Our sprayer's hood must lift off without unplugging anything, so its controls stay on the chassis, under an opening in the hood. Please design their panel. The datum is the centre of its face.

The opening is 232 x 126 mm, centred on the datum. A foam ring, 254 x 148 mm outside, lies on the face and seals against the hood. Two upright steel plates stand 272 mm apart, left and right. They take M6 screws from outside at 12 mm up the face and 190 mm beneath it, and at 60 mm up and 198 mm beneath. A guard stands between the plates under the panel's lower part; against each plate its top corner comes to 41 mm down the face and 132 mm beneath it.

To fit: emergency stop (22 mm, 40 mm head), start button (22 mm), battery meter (30 mm body, 40 mm rim), two speed knobs (M10 neck, 25 mm) that need scales, and a toggle (M12). Allow a 250 N blow on the stop. 30 a year.

The panel spans 272 mm between the plates and reaches down nearly 200 mm to their screws. One U of 3 mm aluminium does both: a face 150 mm high, just more than the foam ring, and two cheeks 212 mm long. Their lower rear corners are cut off at a slant, which clears the guard by nearly 8 mm.

The blow on the stop bends the face at that hole. 250 N give 16.7 N m there, and the remaining section has 191 mm³, so about 87 MPa, which 5052-H32 stands.

The stop sits near the middle and high, with the start button well to its right, so one is not hit for the other. The meter is at upper left with the two knobs below it. The laser also engraves seven marks round each knob, so no label can wash off. They stand 45° apart and span 270°, because a common potentiometer turns 270 to 300°: marks over only 150° at the knob's top would leave nearly half its turn bare. The potentiometers must be bought with a turn of 270°; one of 300° would run 15° past each end mark.

The screws come from outside, so each cheek has two 8.7 mm holes for M6 clinch nuts.

The model, in CadQuery:

```python
"""Control panel."""

import cadquery as cq

CLINCH_HOLE = {4: 5.4, 5: 6.4, 6: 8.7}
PLATE = 3
BEND_RADIUS = PLATE
STAND_X = 136
PANEL_H, CHEEK_L, CHEEK_BOLTS = 150, 212, [(12, -190), (60, -198)]  # the panel stays on the chassis under the hood's opening
STOP_AT, START_AT, METER_AT, KNOB_AT, MAIN_SWITCH_AT = (18, 24), (86, -8), (-62, 24), [(-96, -20), (-44, -20)], (38, -30)
BUTTON_HOLE, METER_HOLE, KNOB_HOLE, SWITCH_HOLE = 22.3, 30.5, 10.3, 12.3
TICK_R, TICK_L, TICK_ANGLES = 16.5, 4, range(-45, 226, 45)  # the speed setters' scales, over their whole turn of 270 degrees


def block(width, height, r):
    """A block up from the cheeks' lower ends, its two upper long edges rounded."""
    return (
        cq.Workplane("XY", origin=(0, 0, -CHEEK_L))
        .box(width, PANEL_H, height, centered=(True, True, False))
        .edges("|Y and >Z")
        .fillet(r)
    )


panel = block(2 * STAND_X, CHEEK_L, BEND_RADIUS + PLATE).cut(
    block(2 * (STAND_X - PLATE), CHEEK_L - PLATE, BEND_RADIUS)
)

panel = panel.cut(
    cq.Workplane("YZ")
    .polyline([(-PANEL_H / 2, -20), (CHEEK_BOLTS[0][0] - 15, -CHEEK_L), (-PANEL_H / 2, -CHEEK_L)])
    .close()
    .extrude(STAND_X, both=True)
)
panel = panel.cut(
    cq.Workplane("YZ").pushPoints(CHEEK_BOLTS).circle(CLINCH_HOLE[6] / 2).extrude(STAND_X, both=True)
)

for d, at in ((BUTTON_HOLE, [STOP_AT, START_AT]), (METER_HOLE, [METER_AT]), (KNOB_HOLE, KNOB_AT), (SWITCH_HOLE, [MAIN_SWITCH_AT])):
    panel = panel.cut(cq.Workplane("XY").pushPoints(at).circle(d / 2).extrude(-2 * PLATE))

for x, y in KNOB_AT:
    panel = panel.cut(
        cq.Workplane("XY", origin=(x, y, 0))
        .polarArray(TICK_R, TICK_ANGLES[0], TICK_ANGLES[-1] - TICK_ANGLES[0], len(TICK_ANGLES))
        .box(TICK_L, 0.4, 0.6)
    )

result = panel
```
